Covers the power connection on top of a 40 mm servo motor and lets the power lead out, sealed to IP67. Datum: a point on the motor's flat top, y toward the shaft, z up. The flat ends at x = 12.4, where the flute behind a mounting hole begins.

- Four M2 threads at x = ±10.5, y = ±11.
- A flat rubber gasket, 1 mm thick, lies between cap and motor, inside the screws.
- Under the cap: a plug 5.6 mm high, x = ±5.1, y = -11.5 to -5.9; an earth screw at (7.6, 3), 3.8 mm high, its lug 5.7 mm across.
- Power lead: 6.5 mm, leaves toward the shaft in a moulded-on rubber grommet. Its sleeve is 9.1 mm across and 4.3 mm long, with a bead at the inner end.
- Another lead, 6 mm thick, comes from behind at x = -7, its axis 11.8 mm up. From y = -18 it climbs over the cap at about 30°.
- 20,000 a year.

The cap must insulate, seal and stay low at the rear, where the other lead crosses. A moulding in flame-retardant PBT-GF30 does this in one piece, 26 × 30.5 × 14.5 mm over the nose, with 1.6 mm walls and 1° draft.

- The roof starts 6.5 mm high at the rear and rises at 32°, along with the crossing lead. It still clears the plug by about 0.5 mm.
- The corners are notched, so the screws stand outside the seal and need none of their own.
- At x = 13 the cap overhangs the motor's flat by 0.6 mm. Along that side the gasket is squeezed over a width of 1 mm, not the wall's full 1.6 mm.
- A foot 0.8 mm high under each screw bears on the motor. It stops the gasket at 20 % squeeze, however hard the screws are driven.
- A 12 mm round nose carries the grommet. Its 8.6 mm bore squeezes the sleeve by 0.25 mm all round, and the bead behind the wall takes a pull on the lead. The bore is cast by a slide in the mould.

CAD program (CadQuery, mm):

```python
"""F40 power cap."""

from math import cos, radians, tan
import cadquery as cq

MOULD_DRAFT = 1
CLEARANCE = {2: 2.4, 2.5: 2.9, 3: 3.4, 4: 4.5, 6: 6.6, 8: 9}
POWER_CAP_LENGTH = 28
POWER_CAP_HEIGHT = 14.5
POWER_LEAD_H = 7.8
CAP_WALL, CAP_FOOT, CAP_LUG, CAP_BEVEL, CAP_SCREW = 1.6, 0.8, 5.2, 2.5, (2, 8)
CAP_INSET = (2.5, 3)  # the power cap's screws from its sides and its ends; their holes keep clear of the housing's bore and O-ring groove
POWER_CAP_TAIL, POWER_CAP_SLOPE = 6.5, 32  # its roof falls to the rear, under the encoder's lead
BOSS_D, BOSS_OUT, GROMMET_D = 12, 2.5, 8.6
CAP_WIDTH = 26


def slope(depth, degrees):
    return depth * tan(radians(degrees))


def square_of(x, y):
    return [(x, y), (-x, y), (-x, -y), (x, -y)]


def cap_screw_points():
    return square_of(CAP_WIDTH / 2 - CAP_INSET[0], POWER_CAP_LENGTH / 2 - CAP_INSET[1])


def cross(x, y, notch):
    """A rectangle of half sizes x, y with its corners notched."""
    quarter = [(x, y - notch), (x - notch, y - notch), (x - notch, y)]
    half = quarter + [(-u, v) for u, v in quarter[::-1]]
    return half + [(-u, -v) for u, v in half]


def bevelled(half, top, bevel):
    """A cap's roof, seen from the front."""
    points = [(-half, -1), (half, -1), (half, top - bevel), (half - bevel, top), (bevel - half, top), (-half, top - bevel)]
    return cq.Workplane("XZ").polyline(points).close()


def sloped(inset):
    """The power cap's roof, seen from the side."""
    rear, tail = POWER_CAP_LENGTH / 2, POWER_CAP_TAIL - inset / cos(radians(POWER_CAP_SLOPE))
    points = [(-rear, -1), (rear, -1), (rear, tail + slope(2 * rear, POWER_CAP_SLOPE)), (-rear, tail)]
    return cq.Workplane("YZ").polyline(points).close()


def lead_boss(front, height):
    """The round nose that the lead leaves by; its flanks run down to the cap's foot."""
    r = BOSS_D / 2
    nose = (
        cq.Workplane("XZ", origin=(0, front - 1, 0))
        .moveTo(-r - 0.2, CAP_FOOT)
        .lineTo(r + 0.2, CAP_FOOT)
        .lineTo(r, height)
        .threePointArc((0, height + r), (-r, height))
        .close()
        .extrude(-BOSS_OUT - 1)
    )
    face = front + BOSS_OUT
    draft = (
        cq.Workplane("YZ")
        .polyline([(face, CAP_FOOT), (face + 1, CAP_FOOT), (face + 1, 30), (face - slope(30, 0.6), 30)])
        .close()
        .extrude(2 * r, both=True)
    )
    return nose.cut(draft)


def grommet_bore(front, height):
    return cq.Workplane(obj=cq.Solid.makeCone(
        GROMMET_D / 2 - 0.05, GROMMET_D / 2 + 0.05, CAP_WALL + BOSS_OUT + 2,
        cq.Vector(0, front - CAP_WALL - 1, height), cq.Vector(0, 1, 0),
    ))


CAP_NOTCH = CAP_INSET[1] + 2.4


def make_power_cap():
    x, y, top = CAP_WIDTH / 2, POWER_CAP_LENGTH / 2, POWER_CAP_HEIGHT
    foot = cq.Workplane("XY", origin=(0, 0, CAP_FOOT))
    body = (
        foot.polyline(cross(x, y, CAP_NOTCH)).close()
        .extrude(top - CAP_FOOT, taper=MOULD_DRAFT)
        .intersect(bevelled(x + 0.2, top + 0.01, CAP_BEVEL).extrude(y + 1, both=True))
        .intersect(sloped(0).extrude(x + 1, both=True))
    )
    lugs = (
        cq.Workplane("XY", origin=(0, 0, CAP_FOOT))
        .placeSketch(cq.Sketch().rect(2 * x, 2 * y).vertices().fillet(2))
        .extrude(CAP_LUG - CAP_FOOT, taper=MOULD_DRAFT)
    )
    screws = cq.Workplane("XY").pushPoints(cap_screw_points())
    feet = screws.circle(2.2).extrude(CAP_FOOT)  # the feet set the gasket's squeeze
    holes = (
        cq.Workplane("XY").pushPoints(cap_screw_points())
        .circle(CLEARANCE[CAP_SCREW[0]] / 2)
        .extrude(CAP_LUG)
    )
    cavity = (
        cq.Workplane("XY", origin=(0, 0, CAP_FOOT))
        .polyline(cross(x - CAP_WALL, y - CAP_WALL, CAP_NOTCH)).close()
        .extrude(top - CAP_WALL - CAP_FOOT, taper=MOULD_DRAFT)
        .intersect(bevelled(x - CAP_WALL + 0.2, top - CAP_WALL + 0.01, CAP_BEVEL - 0.9).extrude(y, both=True))
        .intersect(sloped(CAP_WALL).extrude(x, both=True))
    )
    return (
        body.union(lugs)
        .union(lead_boss(y, POWER_LEAD_H))
        .union(feet)
        .cut(holes)
        .cut(cavity)
        .cut(grommet_bore(y, POWER_LEAD_H))
    )


result = make_power_cap()
```
